This is the face that the customer bolts tools to: ISO 9409-1-160-11-M12, so 200 mm outside, a 100 mm recess 8 deep, and eleven M12 threads and a 12 mm dowel hole on a 160 mm circle.

Behind it is the last reducer's output, a face 124 mm across, chamfered 0.8 mm, which stands 16 mm out of its case, with eight M10 threads on a 76 mm circle and an 8 mm pin hole 54 mm from the axis. Keep the tool face within 35 mm of it.

It carries 175 kg and up to 1,400 Nm of twist. If the wrist overruns, the flange's rim strikes a rubber block with 43 kN, square to the axis. A zero gauge stands in an 8 mm hole in the rim, in line with the dowel hole. Tools are changed often. 200 a year.

Threads that are used often and a rim that takes blows call for strong steel, so I turn it from tempered 42CrMo4 and blacken it, which leaves the fits as cut.

At the back a recess, 124 mm across and 4 deep, centres it on the reducer. A blow of 43 kN on the rim goes through that edge. Chamfers of 0.8 mm on the recess and on the reducer leave 2.4 mm of it to bear: 43,000 / (124 × 2.4) = 144 MPa, and the steel yields at 500 or more. The eight M10 screws go in from the front, sunk 10 mm so that their heads end flush with the floor of the tool's recess, with 8 mm of steel under them. An 8 mm pin sets the angle.

The tool face then lies 26 mm from the reducer's. The outer rim is 22 mm thick, and the M12 threads run right through it. Behind the rim a hub 140 mm across stands 8 mm back to the reducer. There is a 40 mm hole through the middle.

The part in CadQuery (millimetres):

```python
"""Tool flange, with the tool's side up. z = 0 is the hub's back edge; the reducer's face lies at z = 4, and the tool face at z = 30."""

import cadquery as cq

STOCK = 4
LEAD = 0.8
CLEAR = {10: 11}
HEAD = {10: 16}  # ISO 4762
HUB, HUB_CIRCLE, HUB_BOLTS, HUB_BOLT = 124, 76, 8, 10
GAUGE_FOOT = 8
FLANGE_D, FLANGE_T, FLANGE_CIRCLE, FLANGE_RECESS = 200, 30, 160, 100  # ISO 9409-1-160-11-M12
FLANGE_DOWEL = (54, 0)

FLANGE_SHAPE = [
    (70 - LEAD, 0), (70, LEAD),
    (70, 8),
    (FLANGE_D / 2 - LEAD, 8), (FLANGE_D / 2, 8 + LEAD),
    (FLANGE_D / 2, FLANGE_T - LEAD), (FLANGE_D / 2 - LEAD, FLANGE_T),
    (FLANGE_RECESS / 2 + LEAD, FLANGE_T), (FLANGE_RECESS / 2, FLANGE_T - LEAD),
    (FLANGE_RECESS / 2, FLANGE_T - 8),
    (20 + LEAD, FLANGE_T - 8), (20, FLANGE_T - 8 - LEAD),
    (20, 4 + LEAD), (20 + LEAD, 4),
    (HUB / 2, 4),
    (HUB / 2, LEAD), (HUB / 2 + LEAD, 0),
]


def reamed(d, depth):
    """The cutter for a reamed hole, down from z = 0, with the drill's point at its end."""
    drill, end = d - 0.2, depth + 0.6
    return (
        cq.Workplane("XZ")
        .polyline([(0, STOCK), (d / 2, STOCK), (d / 2, -end), (0, -end - 0.3 * drill)])
        .close()
        .revolve(360, (0, 0, 0), (0, 1, 0))
    )


flange = cq.Workplane("XZ").polyline(FLANGE_SHAPE).close().revolve(360, (0, 0, 0), (0, 1, 0))

# Clearance holes, counterbored for the head
clearance = (
    cq.Workplane("XY", origin=(0, 0, 3))
    .polarArray(HUB_CIRCLE / 2, 180 / HUB_BOLTS, 360, HUB_BOLTS)
    .circle(CLEAR[HUB_BOLT] / 2)
    .extrude(FLANGE_T - 7)
)
counterbores = (
    cq.Workplane("XY", origin=(0, 0, FLANGE_T - 18))
    .polarArray(HUB_CIRCLE / 2, 180 / HUB_BOLTS, 360, HUB_BOLTS)
    .circle((HEAD[HUB_BOLT] + 2) / 2)
    .extrude(10 + STOCK)
)
flange = flange.cut(clearance).cut(counterbores)

# The tool's threads, with a dowel in the twelfth place
threads = (
    cq.Workplane("XY", origin=(0, 0, 7))
    .polarArray(FLANGE_CIRCLE / 2, -60, 300, 11)
    .circle(12 / 2)
    .extrude(FLANGE_T - 7 + STOCK)
)
flange = flange.cut(threads)
flange = flange.cut(reamed(12, 12).translate((0, -FLANGE_CIRCLE / 2, FLANGE_T)))

# The reducer's dowel and the gauge seat
flange = flange.cut(reamed(8, 14).rotate((0, 0, 0), (1, 0, 0), 180).translate((*FLANGE_DOWEL, 4)))
flange = flange.cut(reamed(GAUGE_FOOT, 8).rotate((0, 0, 0), (1, 0, 0), 90).translate((0, -FLANGE_D / 2, FLANGE_T - 11)))

result = flange
```
